On a rover's arm, the elbow motor's sleeve sticks out of a metal housing. This cover closes the space round it and gives a cable clip something to stand on.

In mm from the elbow's axis; depth runs from the housing's flat face toward the motor's end:
- Sleeve: 54.5 across, with a 70 flange 6 thick against the face and screw heads 4 high on it.
- Above, the housing's block has its flat underside 36.5 from the axis. It is 94 wide and 42 deep.
- Below the axis the face is a half round of 47 radius.
- Two M4 tapped holes in the face, 21 either side of the middle and 36.4 below the axis.
- An arm lug, 76 across, swings on a bearing on the sleeve, from a depth of 46 outward.
- A clip block, 40 long and hollowed to a radius of 50.1, is bonded on outside, 110 degrees round from the housing's block and centred at a depth of 21. Cables tug it by up to 50 N.
- Dust, sun, knocks. One a year.

A light shell with deep screw wells suits sintered PA12, and for one piece it needs no tooling.

The clip block sets the outside: a half round of 50 mm radius, carried straight up to 36 mm above the axis, where it stops 0.5 mm under the housing's block. The wall is 2.5 mm, so its inside runs 0.5 mm outside the edge of the housing's face, and only the posts touch the housing. Fine dust gets in through that slit and round the sleeve, but finds only the sleeve's flange and screws there, which it doesn't harm. The end wall is 2 mm, with a 57 mm hole that passes the sleeve with 1.25 mm to spare all round, so the cover slides on from the motor's end, before the lug is fitted.

It is 42 mm deep, level with the housing's block, and leaves 4 mm to the swinging lug.

Two 12 mm posts run the full depth to the tapped holes. They clear the sleeve's flange by 1 mm. Each has an 8 mm well down to a 4 mm foot, so short M4 screws clamp solid nylon against the housing instead of squeezing the shell.

The model, in CadQuery:

```python
"""Elbow shroud. x runs along the elbow's axis toward the motor's end, with the housing's face at x = -16; z points to the housing's block."""

import math
import cadquery as cq


def polar(r, angle):
    return r * math.cos(math.radians(angle)), r * math.sin(math.radians(angle))


CLEAR = {3: 3.4, 4: 4.5, 5: 5.5, 6: 6.6, 8: 9}
CHEEK_X = -26
CHEEK_T = 10
ELBOW_BLOCK = (36, 85)
SHROUD_FEET = [polar(42, a) for a in (240, 300)]


def on_x(x):
    return cq.Workplane("YZ", origin=(x, 0, 0))


CHEEK_FACE = CHEEK_X + CHEEK_T

low, end = ELBOW_BLOCK[0], -CHEEK_X


def trough(r, depth):
    return (
        on_x(CHEEK_FACE)
        .moveTo(-r, low)
        .lineTo(-r, 0)
        .threePointArc((0, -r), (r, 0))
        .lineTo(r, low)
        .close()
        .extrude(depth - CHEEK_FACE)
    )


feet = on_x(CHEEK_FACE).pushPoints(SHROUD_FEET)

result = (
    trough(50, end)
    .cut(trough(47.5, end - 2))
    .cut(on_x(0).circle(57 / 2).extrude(end))
    .union(feet.circle(12 / 2).extrude(end - CHEEK_FACE))
    .cut(feet.circle(CLEAR[4] / 2).extrude(4))
    .cut(on_x(CHEEK_FACE + 4).pushPoints(SHROUD_FEET).circle(8 / 2).extrude(40))
)
```
